This part forms the floor, bow and stern of a tracked cargo robot's hull. Heights are from the ground; lengths are from the drive axis.
- Two flat side plates close it, with inner faces 676.2 mm apart.
- The floor's underside lies at 185 mm, on three cross members.
- Equipment stands on a flat floor from 955 mm ahead to 80 mm behind the axis. The heaviest item is a 23 kg battery on cross-carriers, with jolts of 3 g.
- A rim frame of 19 mm square tube is welded inside the top edge. Its top is at 443.4 mm and its end faces are 1,180.1 mm ahead and 182.1 mm behind.
- The belts reach 1,049 mm ahead at a height of 210 mm, and must meet a bank up to 250 mm high before the hull does.
- A switch and a socket for 22 mm panel holes face aft, 70 mm each side of centre, 275 mm up.
- Water must drain through an M10 weld nut.
- Outdoor use; 40 a year.

One sheet can make floor, bow and stern, which leaves no weld seam across the wet floor. I cut it by laser from 1.9 mm S235 and fold it four times at 2.5 mm inside radius. At 40 a year that needs no special tooling.

The flat floor runs from 966 mm ahead to 88 mm behind the axis, just past the equipment. From there the bow rises 229 mm over 216 mm. At a height of 250 mm it is still only about 1,027 mm ahead, so a bank of that height meets the belts first. The stern rises more steeply, 235 mm over 96 mm, and carries the two 22.4 mm panel holes.

Both ends finish upright, from 414 mm at the bow and 420 mm at the stern. The rim tube reaches down to 424.4 mm, so it lies on flat sheet clear of the bends. An 11 mm hole on the centreline, 30 mm behind the axis, opens into the drain nut. Paint follows once the hull is welded.

CAD program (CadQuery, mm):

```python
"""Hull shell."""

from math import atan2, cos, sin, tan
import cadquery as cq

SKIN = 1.52
HULL_T = 1.9
TUBE = 19.05
CLEAR = {3: 3.4, 4: 4.5, 6: 6.6, 8: 9, 10: 11}
HULL_X, FLOOR_Z, DECK_Z, SEAL_GAP = 340, 185, 468, 4
INSIDE_X = HULL_X - HULL_T
LID_Z = DECK_Z - SKIN - TUBE
RIM_Z = LID_Z - SEAL_GAP
BOW_Y, BOW_FOOT_Y, BOW_KNUCKLE_Z = -1182, -966, 414
STERN_Y, STERN_FOOT_Y, STERN_KNUCKLE_Z = 184, 88, 420
HULL_LINE = [(BOW_Y, RIM_Z), (BOW_Y, BOW_KNUCKLE_Z), (BOW_FOOT_Y, FLOOR_Z), (STERN_FOOT_Y, FLOOR_Z), (STERN_Y, STERN_KNUCKLE_Z), (STERN_Y, RIM_Z)]
STERN_RAKE = atan2(STERN_Y - STERN_FOOT_Y, STERN_KNUCKLE_Z - FLOOR_Z)
HULL_BEND_R = 2.5
DRAIN = (0, 30)
ISOLATOR_X, SOCKET_X, PANEL_Z, PANEL_HOLE = -70, 70, 275, 22.4  # IEC 60947 22 mm panel holes
LEFT = (1, 0, 0)


def stern_y(z):
    return STERN_FOOT_Y + (z - FLOOR_Z) * tan(STERN_RAKE)


# The stern plate's plane at the switches, looking out
on_stern = cq.Plane((0, stern_y(PANEL_Z), PANEL_Z), LEFT, (0, cos(STERN_RAKE), -sin(STERN_RAKE)))

# The hollow runs up past the rim and out past both sides
hollow = (
    cq.Workplane("YZ")
    .polyline([(BOW_Y, DECK_Z), *HULL_LINE[1:-1], (STERN_Y, DECK_Z)])
    .close()
    .offset2D(-HULL_T)
    .extrude(HULL_X, both=True)
    .edges("|X and (not >Z)")
    .fillet(HULL_BEND_R)
)

shell = (
    cq.Workplane("YZ")
    .polyline(HULL_LINE)
    .close()
    .extrude(INSIDE_X, both=True)
    .edges("|X and (not >Z)")
    .fillet(HULL_BEND_R + HULL_T)
    .cut(hollow)
)

# Panel holes in the stern
shell = shell.cut(
    cq.Workplane(on_stern)
    .pushPoints([(ISOLATOR_X, 0), (SOCKET_X, 0)])
    .circle(PANEL_HOLE / 2)
    .extrude(-HULL_T)
)

# Drain in the floor
shell = shell.cut(
    cq.Workplane("XY", origin=(*DRAIN, FLOOR_Z))
    .circle(CLEAR[10] / 2)
    .extrude(HULL_T)
)

result = shell
```
